Dust settles in the open T-slot on the outer face of a conveyor's side profile. This strip closes the last 152 mm of it, between a sensor reflector's plate and the profile's end. The slot's mouth is 8.2 mm wide between lips 2.2 mm thick; behind them it is 16.5 mm wide, and its floor is 9 mm below the face. The strip must go in by thumb, stay put under vibration and come out without damage when something is to be fixed in the slot. It carries no load. One is needed per machine, 40 a year, but the same slot elsewhere on each machine needs another 12 m of cover in other lengths.

With all lengths together the slot needs about 490 m of cover a year. That suits one extruded PVC section, cut to length; here 152 mm.

The face is 12 mm wide and 0.8 mm thick, so it overlaps the 8.2 mm mouth by 1.9 mm a side and hides its edges. Two legs, 0.7 mm thick and 3.8 mm long, stand against the lips and can bend inward. Behind the 2.2 mm lips each leg has a barb that stands out 0.3 mm. From there the leg tapers to its tip, which is drawn in 0.1 mm, so the strip finds the mouth and snaps in by thumb. The barb's holding side slopes at 45° instead of standing square, so a firm pull peels the strip out again without tearing it.

CAD program (build123d, mm):

```python
"""Idler end strip."""

from build123d import *

CENTRES = 3300
CAP_L = 85
TAKE_UP_IN = 55
IDLER_Y = CAP_L + CENTRES
PROFILE_END = IDLER_Y - TAKE_UP_IN  # the profile's end, counted like REFLECTOR_YS along the conveyor from its drive end
SLOT_MOUTH = 8.2
SLOT_LIP = 2.2
STRIP_W, STRIP_T = 12, 0.8
STRIP_LEG_L, STRIP_LEG_T, STRIP_BARB, STRIP_ENTRY = 3.8, 0.7, 0.3, 0.1
REFLECTOR_YS = (473, 3140)
TAB_L = 76


def outline(points, plane=Plane.XZ):
    """A closed outline; a third number rounds that corner."""
    if sum(a[0] * b[1] - a[1] * b[0] for a, b in zip(points, [*points[1:], points[0]])) < 0:
        points = points[::-1]
    with BuildSketch(plane) as sketch:
        Polygon(*[p[:2] for p in points], align=None)
        for u, v, radius in (p for p in points if len(p) == 3):
            fillet(sketch.vertices().sort_by_distance((u, v, 0))[0], radius)
    return sketch.sketch


def both_sides(half):
    """The points of a half outline, and their mirror images."""
    return [*half, *[(-p[0], *p[1:]) for p in reversed(half)]]


length = PROFILE_END - REFLECTOR_YS[1] - TAB_L / 2

leg = SLOT_MOUTH / 2
half = [(STRIP_W / 2 - 0.5, -STRIP_T), (STRIP_W / 2, 0), (leg, 0), (leg, SLOT_LIP), (leg + STRIP_BARB, SLOT_LIP + STRIP_BARB),
        (leg - STRIP_ENTRY, STRIP_LEG_L), (leg - STRIP_LEG_T, STRIP_LEG_L), (leg - STRIP_LEG_T, 0)]
with BuildPart() as part:
    extrude(outline([(depth, side) for side, depth in both_sides(half)]), -length)

result = part.part
```
